In a spraying drone, a 3.9 kg battery, 104 x 196 mm in plan, stands on a 2 mm foam pad and is held down by two straps, 20 mm wide, that loop round the pack and under its support, 63 mm either side of the middle. Design that support: it rests on four M3 threaded posts, 6 mm high, at ±40 mm across and ±87 mm along from the centre, and power and signal leads, up to 4.5 mm thick, cross beneath it on a 0.5 mm liner, between 34 mm behind its centre and 4 mm ahead. The frame plate below is open up to 42 mm across and 77 mm along from the centre. Landings reach 5 g, the place gets damp, and mass counts against flying time; 200 are needed a year.

The straps must pull the pack onto the support, so the tray is as wide as the pack, 104 mm, and they wrap closely round both. It is 194 mm long and cut by laser from 2 mm 5052-H32. The M3 holes are countersunk, so no screw head presses through the foam into a soft battery.

Eight cross slots of 72 x 10 mm take out 28% of the sheet, about 30 g. They have a price. At 5 g the pack weighs 191 N. If it were quite limp, the tray on its posts alone would bend with 3.6 N m, and the 32 mm of metal beside a slot would see about 170 MPa, close to yield.

Sag is the nearer danger. Under the same limp pack the tray would bow by about 5 mm, and the leads leave it 1 mm, so it would crush them; even with no slots it would bow by 2.4 mm. So four nylon feet, 8 mm across and 6 mm high, are glued under its long edges at ±47 mm across, 12 mm ahead of the centre and 44 mm behind it, where they stand on the frame beside the leads. They add 1.4 g, and the load only presses on their glue.

Over the leads, each 10 mm bar between two slots then carries 20 N across 94 mm, from foot to foot, and bows by 0.4 mm; the edges between the feet add less than 0.1 mm. That leaves the leads about 0.5 mm. The longest gap along the tray is now 75 mm, so it bends with at most 0.98 N/mm x 75² / 8 = 0.7 N m, and the metal beside a slot sees about 33 MPa. The slots can stay.

The model, in build123d:

```python
"""Battery tray."""

from build123d import *

CLEAR = {3: 3.4, 4: 4.5, 5: 5.5}       # clearance holes
SUNK_HEAD = 6.72                       # ISO 10642 M3
PLATE_CORNER = 6
TRAY = (104, 194)
TRAY_T = 2
TRAY_POSTS = (40, 87)
TRAY_SLOT = (72, 10)
TRAY_SLOTS = 8
TRAY_SLOT_PITCH = 20
TRAY_FEET = [(47, 12), (-47, 12), (-47, -44), (47, -44)]         # on the frame, beside the leads
TRAY_FOOT = (8, 6)                     # diameter, height


def corners(x, y):
    return [(x, y), (-x, y), (-x, -y), (x, -y)]


with BuildPart() as tray:
    with BuildSketch():
        RectangleRounded(*TRAY, PLATE_CORNER)
        with GridLocations(0, TRAY_SLOT_PITCH, 1, TRAY_SLOTS):
            SlotOverall(*TRAY_SLOT, mode=Mode.SUBTRACT)
    extrude(amount=TRAY_T)
    with Locations(*[(x, y, TRAY_T) for x, y in corners(*TRAY_POSTS)]):
        CounterSinkHole(CLEAR[3] / 2, SUNK_HEAD / 2, counter_sink_angle=90)
    # the nylon feet are glued on, and drawn in one with the tray
    with Locations(*TRAY_FEET):
        Cylinder(TRAY_FOOT[0] / 2, TRAY_FOOT[1], align=(Align.CENTER, Align.CENTER, Align.MAX))

result = tray.part
```
